When paddles stir a tank of stiff grease, the whole charge tends to go round with them. Two upright blades, hanging from a fixed bar, must hold it back. Design the blade; the year's need is 600, two for each pump.

Depths count from the bar's underside, radii from the tank's axis.

- **Bar:** 40 wide, running across the axis. The blade hangs from it between radius 65 and 95.
- **Scraper:** turns outside the blade from depth 116 down. Its inner edge is at radius 132 at depth 310, then slopes in to radius 89 at depth 379.
- **Main shaft:** its end is at depth 345.

Stirring takes up to 30 N m in the cold. Count on the two blades holding all of it, over the depth that the scraper sweeps. The blade stays in grease and is held only at its top.

A blade that hangs from one end must be broad toward the grease and also stiff against it. Steel angle 30 x 30 x 4 gives both: one leg faces the stream and the other stiffens it. It is cut square from stock S355, welded under the bar and zinc-plated with it.

- **Length 330:** ends 15 above the shaft's end and about 20 from the scraper's slope, so it reaches through most of the grease that the scraper drags round.
- **Load:** 15 N m at the mean radius of 80 is 188 N. It acts at the middle of the swept part, at depth 223, so the root takes 42 N m.
- **Section:** the angle resists with about 670 mm³, which makes 63 MPa. A flat of 30 x 4 has 80 mm³ and would see 525, far over the 355 of this steel.

It needs no holes or further cuts, since the weld is its only joint.

The part in OpenSCAD (millimetres):

```openscad
// Fixed blade. It lies along x with its middle at the origin; in the tank it hangs upright, either end up.
// Its heel, on the x axis, is then at radius 65, and the leg toward +y points outward.

$fn = 96;

ANGLE = 30;
ANGLE_T = 4;
FIXED_BLADE_L = 330;

length = FIXED_BLADE_L;

module bar() {
    rotate([90, 0, 90])
        linear_extrude(height = length, center = true)
            polygon([
                [0, 0],
                [0, -ANGLE],
                [ANGLE_T, -ANGLE],
                [ANGLE_T, -ANGLE_T],
                [ANGLE, -ANGLE_T],
                [ANGLE, 0]
            ]);
}

bar();
```
